Datum: pivot axis at axle height, x along the axle, z up.
- Front axle of a pool cleaner. The owner turns it by hand to one of five angles, 7.5° apart, up to 15° each way, and it must stay there.
- Pivot: tapered spigot, 7.7 mm at its lower end and 8.1 mm at the tray's roof, with a washer below. Free height from −6.2 to +6.2 mm.
- The roof has conical dimples 36 mm from the pivot, on both sides, 1.2 mm deep, 3.2 mm across at the mouth and 0.8 mm at the bottom.
- Tapered stop pegs, 4 mm at the tip, stand 38 mm out and 8.6 mm from the axle's centre line at full turn.
- Wheels: inner hub faces at x ±59, middle of tread at ±66. They run on 4 mm pins, 33.5 mm long, whose heads lie at ±77.8. The outer wall of the tray's wheel well stands at ±82.
- Loads: 25 N on each wheel when set down full; 2.7 N of thrust on one wheel while running.
- Wet, chlorinated, gritty. 40,000 a year.

The axle must turn, click and hold without separate springs. Acetal slides wet and flexes repeatedly, so one injection moulding does all three.

The beam is 12 mm high and 12.6 mm wide, hollowed from above and below to a 2.5 mm web. A tongue 5 mm wide is cut free in each web and carries a cone that enters the dimples by 1 mm. Over its 20 mm arm, a lift of 1 mm strains it by 1.5 x 2.5 x 1 / 20² = 0.9%. The two tongues hold about 0.6 N m, against 2.7 N x 66 mm = 0.18 N m from the thrust.

The bore is 8.2 mm at mid-height and opens to both ends, as two core pins form it. The axle pins press into blind holes of 3.96 mm and bottom there, which leaves each wheel 0.3 mm of play on either side.

CAD program (CadQuery, mm):

```python
"""Wheel carrier."""

import math
import cadquery as cq

DRAFT = 1
WHEEL_D = 50
WHEEL_W = 14
TRACK = 132
AXLE_Z, WHEEL_IN = WHEEL_D / 2, (TRACK - WHEEL_W) / 2
WHEEL_PIN = (4, 33.5, 7, 1.5)
PIN_GRIP = 0.04
WHEEL_PLAY = 0.3
WHEEL_HUB_L = 18.5
PIN_SEAT = WHEEL_IN + WHEEL_HUB_L + WHEEL_PLAY - WHEEL_PIN[1]  # from the middle of a carrier
BEAM_H, BEAM_W, KINGPIN, DETENT_R, DETENT_ROOT, DETENT_IN = 12, 12.6, 8, 36, 16, 1
TUNNEL_TOP = AXLE_Z + BEAM_H / 2 + 0.2


def both(places):
    """These places, and the same after half a turn about the pivot."""
    return [(side * x, side * y) for side in (1, -1) for x, y in places]


def lean(length, draft=DRAFT):
    return abs(length) * math.tan(math.radians(draft))


def drafted(w, l, tip, root, r):
    """A block along z, w by l at the tip with corners of r, growing toward the root."""
    sections = [
        cq.Sketch()
        .rect(w + 2 * grow, l + 2 * grow)
        .vertices()
        .fillet(r + grow)
        .moved(cq.Location(cq.Vector(0, 0, z)))
        for z, grow in ((tip, 0), (root, lean(root - tip)))
    ]
    return cq.Workplane("XY").placeSketch(*sections).loft(ruled=True)


def turned(points):
    """The solid of this (radius, z) profile."""
    return cq.Workplane("XZ").polyline(points).close().revolve(360, (0, 0, 0), (0, 1, 0))


def axle_ends(body):
    """Both ends of a carrier. A knurled pin bottoms in each, which sets the wheel's play; the wall of the well keeps it from working out."""
    end = WHEEL_IN - WHEEL_PLAY
    for side in (1, -1):
        rod = cq.Workplane("YZ", origin=(side * 43, 0, 0)).circle(9.6 / 2).extrude(side * (end - 43))
        well = (
            cq.Workplane("YZ", origin=(side * PIN_SEAT, 0, 0))
            .circle((WHEEL_PIN[0] - PIN_GRIP) / 2)
            .extrude(side * (end - PIN_SEAT))
        )
        body = body.union(rod).cut(well)
    return body


half, tongue, tip = BEAM_H / 2, DETENT_R + 3 - DETENT_ROOT, TUNNEL_TOP - AXLE_Z + DETENT_IN

carrier = drafted(90, BEAM_W, half, 0, 3)
pocket = drafted(34, BEAM_W - 4.8, 1.25, half, 1)
for x, y in both([(25, 0)]):
    carrier = carrier.cut(pocket.translate((x, y, 0)))
carrier = carrier.mirror("XY", union=True)

hub_r = 14 / 2
carrier = carrier.union(
    turned([(0, -half), (hub_r, -half), (hub_r + lean(half), 0), (hub_r, half), (0, half)])
)
carrier = axle_ends(carrier)

# A running bore along z, cored from both ends
bore_r = (KINGPIN + 0.2) / 2
mouth_r = bore_r + lean(half)
carrier = carrier.cut(
    turned([(0, -half), (mouth_r, -half), (bore_r, 0), (mouth_r, half), (0, half)])
)

# a spring tongue at each side; together they hold 0.6 N m, and the jet's 2.7 N on one wheel give 0.18
tongues = (
    cq.Workplane("XY")
    .pushPoints(both([(DETENT_ROOT + tongue / 2, 0)]))
    .rect(tongue, 5)
    .extrude(1.25, both=True)
)
slots = (
    cq.Workplane("XY")
    .pushPoints(both([(DETENT_ROOT + (tongue + 1.5) / 2, 0)]))
    .rect(tongue + 1.5, BEAM_W - 5)
    .extrude(1.25, both=True)
    .cut(tongues)
)
carrier = carrier.cut(slots)

detent = turned([(0, 0), (1.85, 0), (1.75, tip - 1.2), (0.55, tip), (0, tip)])
for x, y in both([(DETENT_R, 0)]):
    carrier = carrier.union(detent.translate((x, y, 0)))

result = carrier
```
